- Female phase or neutral contact of a 32 A coupler. It takes 6 mm pins, new or worn.
- Datum: the coupler's mouth, z toward the cable.
- It must start at z = 9, so that earth, at z = 3, connects first. A seated pin reaches z = 45.
- Front shell: a 9.4 mm guide from z = 9 to 12, with a 7 mm opening before it.
- A carrier's tube, bore 11.2 mm, begins at z = 64 and ends in a lip at z = 84. Its slot, 4.8 mm wide, faces away from the coupler's axis and gives access to clamping screws.
- An open spring ring, 4.8 mm wide, closes the contact round z = 15, with an estimated 8 N on each of four sides. At a friction of 0.4 the pin drags with 4 x 8 x 0.4 = 13 N.
- Wire: 6 mm² in a ferrule 4 x 12 mm, entering 0.8 mm off centre, toward the coupler's axis.
- 32 A continuously, outdoors; 40,000 a year.

A worn pin is thinner, so the contact has to follow it. I slit the front into four fingers, 30 mm long, with two crossing cuts 0.8 mm wide. Brass slowly loses its spring, so the steel ring supplies the force; it sits in a groove 5 mm wide and 0.2 mm deep and cannot creep off.

The fingers are 9 mm outside, with a bore reamed to 6 mm. The bore goes to z = 46, 1 mm deeper than the pin, and has a chamfered mouth that gathers it. The least section, at the groove, is about 26 mm²: 32 / 26 = 1.2 A/mm².

Behind z = 42 the tail is 11 mm across. It ends at z = 84 against the lip, so the pin's drag cannot push the sleeve back. A 4.5 mm bore takes the ferrule. Set 0.8 mm off centre, it leaves 4 mm of wall for two M4 set screws, which stand in the carrier's slot and stop the sleeve turning.

This is round work with cross holes and slits, so it is turned from free-cutting brass bar.

The model, in CadQuery:

```python
"""Sleeve. Reamed to the pin's size; the ring closes its four long fingers on a worn pin too."""

from math import radians, tan
import cadquery as cq

SHROUD_L = 46
PIN_D = 6
COUPLER_SEAT = 64
TAIL_D, TAIL_L, WIRE_BORE, WIRE_X, WIRE_DEPTH, TAIL_SCREWS, CHAMFER = 11, 20, 4.5, -0.8, 14, (4, 10), 0.5
SLEEVE_D = 9
SLEEVE_FROM = 9
SLEEVE_NECK = 32
SLIT_W = 0.8
SLIT_L = 30
RING_AT = 6
RING_GROOVE_W = 5
RING_GROOVE = 0.2
UP = (True, True, False)


def turned(*outline):
    """An outline of (diameter, z) revolved about z."""
    points = [(d / 2, z) for d, z in outline]
    return cq.Workplane("XZ").polyline(points).close().revolve(360, (0, 0, 0), (0, 1, 0))


def drilled(d, from_z, to_z):
    """A drilled hole with its point."""
    point = d / 2 / tan(radians(59)) * (1 if to_z > from_z else -1)
    return turned((0, from_z), (d, from_z), (d, to_z), (0, to_z + point))


def contact(end, *nose):
    """A contact's nose, with the tail that all share: a bore for the ferrule, off centre to leave 4 of wall for two M4 threads."""
    screws = (
        cq.Workplane("YZ")
        .pushPoints([(0, end - back) for back in TAIL_SCREWS])
        .circle(4 / 2)
        .extrude(TAIL_D)
    )
    return (
        turned(*nose, (TAIL_D, end - CHAMFER), (TAIL_D - 2 * CHAMFER, end), (0, end))
        .cut(drilled(WIRE_BORE, end, end - WIRE_DEPTH).translate((WIRE_X, 0, 0)))
        .cut(screws)
    )


bore = PIN_D
outer = SLEEVE_D
tip = SLEEVE_FROM

neck = [(outer, tip + SLEEVE_NECK), (TAIL_D, tip + SLEEVE_NECK + 1)]
low, high = tip + RING_AT - RING_GROOVE_W / 2, tip + RING_AT + RING_GROOVE_W / 2
slit = cq.Workplane("XY", origin=(0, 0, tip)).box(TAIL_D + 1, SLIT_W, SLIT_L, centered=UP)

result = (
    contact(COUPLER_SEAT + TAIL_L, (0, tip), (outer - 2 * CHAMFER, tip), (outer, tip + CHAMFER), *neck)
    .cut(drilled(bore, tip, SHROUD_L))
    .cut(turned((0, tip), (bore + 2 * CHAMFER, tip), (0, tip + bore / 2 + CHAMFER)))
    .cut(turned((outer - 2 * RING_GROOVE, low), (outer, low), (outer, high), (outer - 2 * RING_GROOVE, high)))
    .cut(slit)
    .cut(slit.rotate((0, 0, 0), (0, 0, 1), 90))
)
```
